The shaft carries a servo motor's rotor and drives a machine axis at 2,000 rpm. It passes 58 N m, with 686 N radially at x = -25 and 343 N axially. Positions are from the flange face, rearward positive:

| Neighbour | Bore, mm | x, mm |
|---|---|---|
| Customer's hub, k6, key 8 x 7 x 40, M8 centre thread | 24 | -50 to 0 |
| Rubber lip seal | 28 | 2 to 9 |
| Front bearing, 1.5 mm circlip ahead | 30 | 16 to 32 |
| Rotor core with end plates | 36 | 46 to 234 |
| Brake hub, 22 N m, key 8 x 7 x 18 | 28 | 266 to 300 |
| Rear bearing | 25 | 300 to 315 |
| Nut M25 x 1.5 | | 315 to 324 |
| Encoder hub, then 2 mm washer and M8 nut | 10 | 334 to 356 |

The core can be heated to 180 °C for fitting. Yearly need: 3,000.

Every neighbour has to slide on from one end, so the diameters fall both ways from a 40 mm collar. The collar's rear face at x = 46 stops the rotor core. A 37 mm shoulder at x = 32 stops the front bearing, and a step at x = 266 stops the brake hub, which the nut clamps together with the rear bearing.

I turn it from C45, mill the key seats, harden the seal's track against lip wear and grind the seats between centres. The core's seat is 36.06 mm. Heating opens the core by 0.07 mm, so it just passes and then grips by 0.06 mm. Bearing journals are 0.012 mm over nominal.

The keyed end is the weakest place under torque. With 20 mm left beside the 4 mm deep seat, 58 N m gives 16T / πd³ = 37 MPa, which C45 carries easily. Reliefs behind the M25 and M8 threads let the tool run out. The tail is 9.98 mm, so the encoder's hub slides on by hand.

CAD program (FreeCAD, mm):

```python
"""Shaft, built along z, which is the brief's x: z = 0 is the flange face, and z rises rearward."""

import FreeCAD as App
import Part
from FreeCAD import Vector
from math import radians, tan

FACE_RECESS = 2  # the seal stands back this far from a hub on the shaft's shoulder
LEAD_IN = 0.5
STACK_X = 50
STACK_L = 180
STACK_END = STACK_X + STACK_L
SEAT_D = 36
CORE_GRIP = 0.06
END_T = 4
END_D, END_L, CENTRE_THREAD, CENTRE_L, CENTRE_CONE_L = 24, 50, 8, 19, 10.5  # DIN 748, k6, DIN 332 D
KEY_SEAT_W = 7.97
KEY_H = 7
KEY_DEPTH = 4
KEY_L = 40
BRAKE_KEY_L = 18
SEAL_BORE = 28
SEAL_W = 7
SEAL_END = FACE_RECESS + SEAL_W
FRONT_BEARING, FRONT_BEARING_X = (30, 62, 16), 16  # 6206
REAR_BEARING, REAR_BEARING_X = (25, 52, 15), 300  # 6205
JOURNAL_GRIP = 0.012
ABUTMENT_X, NUT_X = FRONT_BEARING_X + FRONT_BEARING[2], REAR_BEARING_X + REAR_BEARING[2]
ABUTMENT_D, COLLAR_D, COLLAR_X = 37, 40, 35
CLIP_GROOVE_D = 28.6
CLIP_GROOVE_W = 1.6
NUT_THREAD = 25
NUT_T = 9
NUT_RELIEF_D = 22.7
NUT_RELIEF = 3
NECK_D, TAIL_D, TAIL_THREAD, TAIL_PLAY, SHAFT_END_X, TAIL_CENTRE_L = 20, 10, 8, 0.02, 365, 2.5
BRAKE_X = 266
BRAKE_SEAT_D = 28
BRAKE_HUB_L = REAR_BEARING_X - BRAKE_X
HUB_X, HUB_L = 334, 22


def lean(depth, angle):
    return depth * tan(radians(angle))


PITCH = {2.5: 0.45, 3: 0.5, 4: 0.7, 5: 0.8, 8: 1.25}


def half_section(corners):
    """A section to revolve about z, through corners (r, z)."""
    points = [Vector(r, 0, z) for r, z in corners]
    return Part.Face(Part.makePolygon(points + points[:1]))


def turned(corners):
    return half_section(corners).revolve(Vector(0, 0, 0), Vector(0, 0, 1), 360)


def drill_depth(size, thread_l):
    """Full depth of the tap drill under a blind thread."""
    return thread_l + 2 * PITCH[size]


def tapped_hole(size, thread_l):
    """A blind thread from z = 0 down, with the tap drill's run-on and point."""
    core, depth = (size - PITCH[size]) / 2, drill_depth(size, thread_l)
    return turned([(0, 0), (size / 2, 0), (size / 2, -thread_l), (core, -thread_l), (core, -depth), (0, -depth - lean(core, 20))])


JOURNAL_X, CORE_X, CORE_END = SEAL_END + 1.5, STACK_X - END_T, STACK_END + END_T
THREAD_X, THREAD_RELIEF, THREAD_RELIEF_D = HUB_X + HUB_L - 1.5, 2.5, 6.2
CLIP_GROOVE_X, NUT_THREAD_X, NUT_THREAD_END = FRONT_BEARING_X - CLIP_GROOVE_W, NUT_X - 1, NUT_X + NUT_T + 2
KEY_SEATS = ((-END_L / 2, KEY_L, END_D), (BRAKE_X + BRAKE_HUB_L / 2, BRAKE_KEY_L, BRAKE_SEAT_D))
SHAFT_FRONT = [(END_D + JOURNAL_GRIP, -END_L), (SEAL_BORE, 0), (FRONT_BEARING[0] + JOURNAL_GRIP, JOURNAL_X), (ABUTMENT_D, ABUTMENT_X), (COLLAR_D, COLLAR_X)]
SHAFT_REAR = [(TAIL_THREAD, SHAFT_END_X), (TAIL_D - TAIL_PLAY, THREAD_X), (NECK_D, HUB_X), (NUT_THREAD, NUT_THREAD_END), (REAR_BEARING[0] + JOURNAL_GRIP, NUT_THREAD_X),
              (BRAKE_SEAT_D - TAIL_PLAY, REAR_BEARING_X - 1), (SEAT_D - 2, BRAKE_X), (SEAT_D + CORE_GRIP, CORE_END + 2)]


def stepped(steps, last):
    """Corners (r, z) of a row of shaft steps, each with its lead-in, up to z = last."""
    way, corners = 1 if last > steps[0][1] else -1, []
    for (d, z), end in zip(steps, [z for _, z in steps[1:]] + [last]):
        corners += [(d / 2 - LEAD_IN, z), (d / 2, z + way * LEAD_IN), (d / 2, end)]
    return corners


def key_seat(z, length, d):
    """A round-ended key seat's cutter, lying along z on the shaft's +y side."""
    y, r = d / 2 - KEY_DEPTH, KEY_SEAT_W / 2
    low, high = z - length / 2 + r, z + length / 2 - r
    a, b, c, e = Vector(r, y, low), Vector(r, y, high), Vector(-r, y, high), Vector(-r, y, low)
    slot = Part.Wire([
        Part.LineSegment(a, b).toShape(),
        Part.Arc(b, Vector(0, y, high + r), c).toShape(),
        Part.LineSegment(c, e).toShape(),
        Part.Arc(e, Vector(0, y, low - r), a).toShape(),
    ])
    return Part.Face(slot).extrude(Vector(0, KEY_H, 0))


shaft = turned([(0, -END_L), *stepped(SHAFT_FRONT, CORE_X), *stepped(SHAFT_REAR, CORE_X)[::-1], (0, SHAFT_END_X)])
for d, z, width in ((CLIP_GROOVE_D, CLIP_GROOVE_X, CLIP_GROOVE_W), (NUT_RELIEF_D, NUT_THREAD_X, NUT_RELIEF), (THREAD_RELIEF_D, THREAD_X, THREAD_RELIEF)):
    shaft = shaft.cut(turned([(d / 2, z), (d, z), (d, z + width), (d / 2, z + width)]))
for z, length, d in KEY_SEATS:
    shaft = shaft.cut(key_seat(z, length, d))

centre = tapped_hole(CENTRE_THREAD, CENTRE_L)
centre.Placement = App.Placement(Vector(0, 0, -END_L), App.Rotation(Vector(1, 0, 0), 180))
shaft = shaft.cut(centre)
shaft = shaft.cut(Part.makeCone(lean(CENTRE_CONE_L, 30), 0, CENTRE_CONE_L, Vector(0, 0, -END_L)))
shaft = shaft.cut(Part.makeCone(0, lean(TAIL_CENTRE_L, 30), TAIL_CENTRE_L, Vector(0, 0, SHAFT_END_X - TAIL_CENTRE_L)))

result = shaft.removeSplitter()
Part.show(result)
```
